- Job: one sheet of a servo motor's rotor core, which carries magnetic flux between shaft and magnets
- The core is two packs, each 19.5 mm long, end to end on the shaft
- Shaft: 17.05 mm across, with a keyway 3 mm wide whose floor is 7.55 mm from the axis; the packs slide on from one end
- Magnets: ten round each pack, glued on at 12.53 mm radius; neighbours leave 0.82 mm between them, and their edges are 1 mm thick
- The magnets of one pack must stand 3° round from those of the other, to smooth the torque
- 3.8 N m peak, 3000 rpm, alternating flux from the stator's teeth
- 78 sheets a motor, 2.34 million a year

At 2.34 million a year a progressive die is the obvious tool, and a second one for the other pack would be a waste. So the 3° is built into a single shape. The ribs between the magnets start 16.5° from the key's tab instead of 18°. A pack that is turned over then stands 3° from its neighbour.

The sheet is 0.5 mm electrical steel, 39 to a pack, which limits eddy currents. A bonding varnish on the strip joins the pack.

Ten ribs, 0.7 mm wide and 1 mm high, locate the magnets with 0.12 mm of play and end about level with their edges. The bore is 17.09 mm, which leaves 0.04 mm for glue. The tab is 2.94 mm wide and stops 0.1 mm short of the keyway's floor, so the bore does the centring.

CAD program (CadQuery, mm):

```python
"""Rotor lamination. The tab stands half the skew off a pole, so a pack that is turned over stands the whole skew off the other."""

import cadquery as cq

LAMINATION_T = 0.5
POLES, CORE_D, RING_BORE, POLE_RIB = 10, 25, 17, (0.7, 1)
SKEW = 3
CORE_PLAY, CORE_KEYWAY_W, CORE_KEYWAY_FLOOR = 0.04, 3, 7.55        # the packs slide on with retaining compound, and a tab in their bore keys them
RING_GRIP = 0.05
CORE_SEAT_D = RING_BORE + RING_GRIP
CORE_BORE = CORE_SEAT_D + CORE_PLAY

tab = (
    cq.Workplane("XY")
    .box(2, CORE_KEYWAY_W - 0.06, LAMINATION_T, centered=(False, True, False))
    .edges("|Z")
    .fillet(0.25)
    .translate((CORE_KEYWAY_FLOOR + 0.1, 0, 0))
)

lamination = (
    cq.Workplane("XY")
    .circle(CORE_D / 2)
    .circle(CORE_BORE / 2)
    .extrude(LAMINATION_T)
    .polarArray(CORE_D / 2, 180 / POLES - SKEW / 2, 360, POLES)
    .rect(2 * POLE_RIB[1], POLE_RIB[0])
    .extrude(LAMINATION_T)
    .union(tab)
)

result = lamination
```
